This part holds a small loudspeaker upright behind the sound slots of a serving robot's base. The loudspeaker weighs 106 g and has a 52 mm square flange with four 3.4 mm holes on a 42 mm square; its basket needs a 48 mm opening and reaches 32 mm back. Its centre sits 55.7 mm above a steel chassis plate, which has two M4 tapped holes 20 mm apart, 17 mm behind the plane on which the flange sits. Another deck lies 129 mm above the plate. The loudspeaker is fitted and changed from the front, with no access behind for a spanner. We need 6,000 a year, for a dry interior that shakes as the robot drives.

One bend does the job: an upright face for the loudspeaker and a 26 mm foot behind it. Laser-cut steel needs no tool of its own. The 1 N weight asks for little strength, so 2.28 mm stock sheet is chosen for a stiff face and a firm hold on press-in nuts.

The face is 60 mm wide and 85.7 mm high, which leaves 4 mm beside and above the flange. It has the 48 mm opening and four 4.25 mm holes for self-clinching M3 nuts, so the screws go in from the front alone. These holes are cut to +0.08 and -0: the common M3 nut has a shank of up to 4.22 mm, which wouldn't enter a 4.2 mm hole. Between each nut hole and the opening 3.6 mm of steel remains.

The foot's two 4.5 mm holes lie well clear of the bend. Its screws are driven before the loudspeaker goes in, because the basket then covers them. Free corners are rounded to 4 mm, and the part is zinc plated.

The part in CadQuery (millimetres):

```python
"""Speaker bracket."""

import cadquery as cq

SHEET = 2.28
PLATE_T = 6.35
CLEAR = {3: 3.4, 4: 4.5, 5: 5.5, 6: 6.6, 8: 9}  # ISO 273 medium clearance holes
CLINCH_HOLE = {3: 4.25, 4: 5.4, 5: 6.4, 6: 8.7}  # for self-clinching nuts
SIDES = (1, -1)


def corners(pitch_x, pitch_y):
    return [(sx * pitch_x / 2, sy * pitch_y / 2) for sx in SIDES for sy in SIDES]


PLATE_Z = 70  # underside of the chassis plate, above the floor
PLATE_TOP = PLATE_Z + PLATE_T
SPEAKER_Z = 132
LOUDSPEAKER_W = 52  # frame's width, both ways
LOUDSPEAKER_CUT = 48  # cut-out
LOUDSPEAKER_PITCH = 42  # between the screw holes, both ways
FOOT_L, FOOT_HOLE = 26, 17  # the foot's end and its holes, from the front of the face
SPEAKER_FOOT_PITCH = 20


def angle_bracket(width, height, pitch):
    """An upright face on y = 0, with a foot behind it."""
    section = [(0, height), (0, 0), (FOOT_L, 0), (FOOT_L, SHEET), (SHEET, SHEET), (SHEET, height)]
    return (
        cq.Workplane("YZ")
        .workplane(offset=-width / 2)
        .polyline(section)
        .close()
        .extrude(width)
        # the bend: its inside radius is one thickness
        .edges(cq.selectors.NearestToPointSelector((0, SHEET, SHEET)))
        .fillet(SHEET)
        .edges(cq.selectors.NearestToPointSelector((0, 0, 0)))
        .fillet(2 * SHEET)
        # the free corners of the face and the foot
        .edges("(|Y and >Z) or (|Z and >Y)")
        .fillet(4)
        .copyWorkplane(cq.Workplane("XY"))
        .pushPoints([(side * pitch / 2, FOOT_HOLE) for side in SIDES])
        .circle(CLEAR[4] / 2)
        .cutBlind(SHEET)
    )


z = SPEAKER_Z - PLATE_TOP
bracket = (
    angle_bracket(LOUDSPEAKER_W + 8, z + LOUDSPEAKER_W / 2 + 4, SPEAKER_FOOT_PITCH)
    .copyWorkplane(cq.Workplane("XZ"))
    .pushPoints([(0, z)])
    .circle(LOUDSPEAKER_CUT / 2)
    .cutBlind(-SHEET)
    .copyWorkplane(cq.Workplane("XZ"))
    .pushPoints([(x, z + y) for x, y in corners(LOUDSPEAKER_PITCH, LOUDSPEAKER_PITCH)])
    .circle(CLINCH_HOLE[3] / 2)
    .cutBlind(-SHEET)
)

result = bracket
```
